The fixed base of a rotary door handle: it carries the turning grip, stops it, and keeps the door IP65. Datum: its back face and the handle's axis.

- A polyamide back plate, 62.6 mm across and 2 thick, fits flush in the back and is welded in. A foam gasket on it seals against the door.
- Two 4.2 mm tapping screws come through door and plate, 25 mm above and below the axis.
- The grip's coupling has a 28 mm barrel with an O-ring of 2 mm cord, and a 34 mm flange from 4 to 6 mm. Two opposite lugs on the flange, 4 mm wide, reach 20 mm radius. At off they stand at 143 and 323 degrees, anticlockwise from the right; on is 90 degrees clockwise. Stop them 3 degrees beyond each end, against 5 Nm.
- A sealed lock pin, 21.5 mm left: 4 mm stem with an O-ring 4.75 mm across, 8.4 mm head up to 7.9 mm. It slides 4 mm toward the door.
- A 1.8 mm release tool enters from the left, 7 mm up and 7.5 below the axis, through a rubber disc 3.1 x 1.5 mm.
- The grip turns from 15.3 mm up.

30,000 yearly.

Bearing, seals, stops and screw bosses fit into one cup, so I mould it in glass-filled polyamide. Only the release hole needs a slide.

The cup is 67 mm across at the door, which leaves a 2 mm wall round the back plate. It is 15 mm high, 0.3 mm below the grip. The plate's seam lies outside the gasket, so its weld must be tight all round.

The coupling turns in a bore of about 28.2 mm. Behind that the O-ring's room is 31.4 mm across, which squeezes the 2 mm cord to 1.7. Its mouth opens at 18 degrees to 32.2 mm, wider than the ring, so the ring is not cut going in. The lock pin's bore has a cone of the same slope. Centred on the step to the wider hole for the pin's head, half of it would be lost in that hole. That would leave a mouth of 4.69 mm for a ring of 4.75 mm, and the edge could nick the ring. So the cone sits 0.3 mm further from the door, which opens the mouth to 4.88 mm.

The screw holes are blind under a 2.5 mm roof, so no water can follow the screws. The release hole is 2.8 mm wide outside, which grips the 3.1 mm disc, and narrows to 2 mm behind it.

Four ribs under the roof stop the lugs, two for each end of travel. At 5 Nm each takes 5 / (2 x 0.0187) = 134 N, or 134 / (2.6 x 1.8) = 29 MPa where they touch.

The model, in OpenSCAD:

```openscad
// Bezel.

$fn = 192;
eps = 0.01;

DRAFT = 0.6;
WALL = 2;
PLAY = 0.2;
GATE_ROOM = 0.6;
TURN = 90;
BEZEL_R = 33.5;
BEZEL_TOP_R = 30;
BEZEL_HEIGHT = 15;
GRIP_WALL = 2.5;
RELEASE_ANGLE = 13;
RELEASE = [-7.5, 7];
RELEASE_R = 1.4;
PLUNGER_X = -21.5;
PLUNGER_R = 2;
CAM_TOP = 7.9;
CAM_R = 4.2;
BARREL_R = 14;
FLANGE_R = 17;
COUPLING_Z = 4;
SEAL_Z = 6.2;
GLAND = 3.5;
RING_LEAD = 1.2;  // ISO 3601-2: lead-in of 18 degrees
RING_FLARE = RING_LEAD * tan(18);
STOP_ANGLE = 143;
STOP_WIDTH = 4;
OVERTRAVEL = 3;
RELEASE_SEAT = -28.3;
TOOL_HOLE_R = 1;
DOOR_SCREWS = [[0, 25], [0, -25]];
PLATE_R = BEZEL_R - 2.2;

HANDLE_STOPS = [[STOP_ANGLE + OVERTRAVEL, 1], [STOP_ANGLE - TURN - OVERTRAVEL, -1]];

roof = BEZEL_HEIGHT - GRIP_WALL;
gland = BARREL_R + 1.7;

function xy(p) = [p[0], p[1]];
function unit(v) = v / norm(v);
function polar(radius, angle) = radius * [cos(angle), sin(angle)];

// The arc that rounds corner c between its neighbours a and b
function arc(a, c, b, radius, steps = 12) =
    let (u = unit(a - c), v = unit(b - c), corner = acos(u * v),
         start = c + u * radius / tan(corner / 2),
         centre = c + (u + v) * radius / sin(corner))
    [for (i = [0:steps])
        let (t = (180 - corner) * i / steps)
        start + (centre - start) * (1 - cos(t)) - u * radius * sin(t)];

// A polygon; a point's third number is the radius of that corner.
module contour(points) {
    n = len(points);
    polygon([for (i = [0:n - 1])
        let (p = points[i])
        each len(p) == 3
            ? arc(xy(points[(i + n - 1) % n]), xy(p), xy(points[(i + 1) % n]), p[2])
            : [p]]);
}

module turned(points) {
    rotate_extrude() contour(points);
}

// Extrudes a convex outline between two heights, narrowing by the mould's draft.
module drafted(from, to) {
    hull()
        for (end = [[from, 0], [to, abs(to - from) * tan(DRAFT)]])
            translate([0, 0, end[0]])
                mirror([0, 0, to > from ? 1 : 0])
                    linear_extrude(eps)
                        offset(delta = -end[1]) children();
}

module outside() {
    turned([[0, 0], [BEZEL_R, 0], [BEZEL_TOP_R, BEZEL_HEIGHT, 1.2], [0, BEZEL_HEIGHT]]);
}

// Bearing sleeve, O-ring gland with its lead-in
module hollow() {
    turned([
        [0, -eps], [BEZEL_R - 2, -eps], [BEZEL_R - 2.1, WALL], [BEZEL_R - 3, WALL],
        [BEZEL_TOP_R - 2, roof, GRIP_WALL / 2],
        [FLANGE_R + 0.8, roof, GRIP_WALL / 2],
        [FLANGE_R + 0.6, SEAL_Z],
        [gland + RING_FLARE, SEAL_Z, 0.2],
        [gland, SEAL_Z + RING_LEAD, 0.5],
        [gland, SEAL_Z + GLAND, 0.5],
        [BARREL_R + 0.15, SEAL_Z + GLAND],
        [BARREL_R + 0.08, BEZEL_HEIGHT + eps], [0, BEZEL_HEIGHT + eps]
    ]);
}

// Screw bosses and the lock pin's guide
module bosses() {
    for (place = DOOR_SCREWS)
        drafted(roof, WALL) translate(place) circle(4.3);
    for (y = [28, -28])
        drafted(roof, WALL) translate([0, y]) square([5, 6], center = true);
    drafted(roof, WALL)
        translate([2.5 - BEZEL_R, -2])
            square([PLUNGER_X - 3 - (2.5 - BEZEL_R), 3]);
    drafted(roof, CAM_TOP) translate([PLUNGER_X, 0]) circle(CAM_R + 0.5);
}

module handle_stops(radius, width, bottom) {
    for (stop = HANDLE_STOPS, half = [0, 180])
        rotate(stop[0] + half)
            drafted(roof, bottom)
                translate([radius, stop[1] * STOP_WIDTH])
                    square([width, STOP_WIDTH], center = true);
}

// Stops for the coupling's lugs, and a seat for the release seal
module stops() {
    handle_stops(FLANGE_R + 1.8, 3, COUPLING_Z + PLAY);
    drafted(roof, COUPLING_Z + PLAY)
        polygon([polar(30.4, 189), polar(30.4, 201),
                 [RELEASE_SEAT + 1.5, -10.9], [RELEASE_SEAT + 1.5, -4.8]]);
    handle_stops(FLANGE_R, WALL, SEAL_Z);
}

difference() {
    outside();
    difference() {
        hollow();
        bosses();
        stops();
    }

    drafted(0, CAM_TOP) translate([PLUNGER_X, 0]) circle(CAM_R + 0.15);
    drafted(0, BEZEL_HEIGHT + eps) translate([PLUNGER_X, 0]) circle(PLUNGER_R + 0.25);
    // lead-in for the lock pin's O-ring, raised so that its mouth is wider than the ring
    translate([PLUNGER_X, 0, CAM_TOP + 0.3])
        cylinder(h = RING_LEAD, r1 = PLUNGER_R + 0.15 + RING_FLARE, r2 = PLUNGER_R + 0.15, center = true);

    // pocket for the back plate's gate
    rotate(180 + RELEASE_ANGLE)
        drafted(0, WALL)
            translate([PLATE_R, 0]) square([2 * GATE_ROOM, 6], center = true);

    for (place = DOOR_SCREWS)
        drafted(0, roof) translate(place) circle(1.75);

    // a pin frees the door latch here
    translate([RELEASE_SEAT, RELEASE[0], RELEASE[1]]) {
        rotate([0, -90, 0]) cylinder(h = 5, r = RELEASE_R);
        rotate([0, 90, 0]) cylinder(h = 2 * WALL, r = TOOL_HOLE_R, center = true);
    }
}
```
